Should a furnace shutter's lift cylinder lose its rod fixing, this bolt must catch the lift plate and the 168 N that moves with it, possibly dropped from the top of the stroke. It hangs from a fixed plate, 10 mm thick with an M5 thread right through and its top face flat against the furnace, and passes a Ø8 hole in the lift plate, whose underside travels from 12 to 27 mm below the fixed plate. In normal running it may touch nothing and must not shorten the stroke; 120 are needed a year, for a clean room without zinc or paint.

The bolt has to stay idle until something fails, so its length matters most. From the fixed plate to the head it measures 28.5, which is 1.5 beyond the lowest normal position. The Ø7 shank ends in a shoulder that tightens against the plate, so this length comes from the lathe and not from how far the thread is screwed in.

I turn it from 10 mm hexagon bar in 304, and the bar itself gives the head. The head overlaps the Ø8 hole by 1 mm at its flats, and the shank passes with 0.5 all round. The thread ends level with the plate's top.

A neck Ø3.8 x 2 clears the thread at the shoulder. It is the weakest section: 168 N / 11.3 mm² = 15 MPa at rest. A fall from the top brings 168 N x 16.5 mm = 2.8 J, and that blow is still to be tested.

CAD program (build123d, mm):

```python
"""Catch bolt."""

from build123d import *

RELIEF = {5: (3.8, 2), 6: (4.6, 2), 20: (18.4, 2)}  # behind a turned thread: across, wide
LIFT = 15
PLATE_Z = 162
PLATE_T = 10
LIFT_Z = 150
CATCH_D = 7
CATCH_FLATS = 10
CATCH_HEAD_H = 5
CATCH_GAP = 1.5  # the piston ends the stroke; the catch bolt only bears if the rod comes loose
CATCH_L = PLATE_Z - LIFT_Z + LIFT + CATCH_GAP


def hexagon(flats, z0, z1, mode=Mode.ADD):
    with BuildSketch(Plane.XY.offset(z0)) as outline:
        RegularPolygon(flats / 2, 6, major_radius=False)
    extrude(outline.sketch, z1 - z0, mode=mode)


def turned(*points, rounded=None):
    """Revolves a half section of (radius, z) about z. rounded: {radius: its corners}."""
    with BuildSketch(Plane.XZ) as half:
        Polygon(*points, align=None)
        for radius, places in (rounded or {}).items():
            fillet(corners(half, *places), radius)
    revolve(half.sketch.faces(), Axis.Z)


def corners(sketch, *points):
    """The sketch's corners nearest to the points."""
    return [sketch.vertices().sort_by_distance((*p, 0))[0] for p in points]


neck, wide = RELIEF[5]
with BuildPart() as bolt:
    turned((0, -CATCH_L), (CATCH_D / 2, -CATCH_L), (CATCH_D / 2, 0), (neck / 2, 0), (neck / 2, wide), (2.5, wide), (2.5, PLATE_T - 0.6), (1.9, PLATE_T), (0, PLATE_T))
    hexagon(CATCH_FLATS, -CATCH_L - CATCH_HEAD_H, -CATCH_L)

result = bolt.part
```
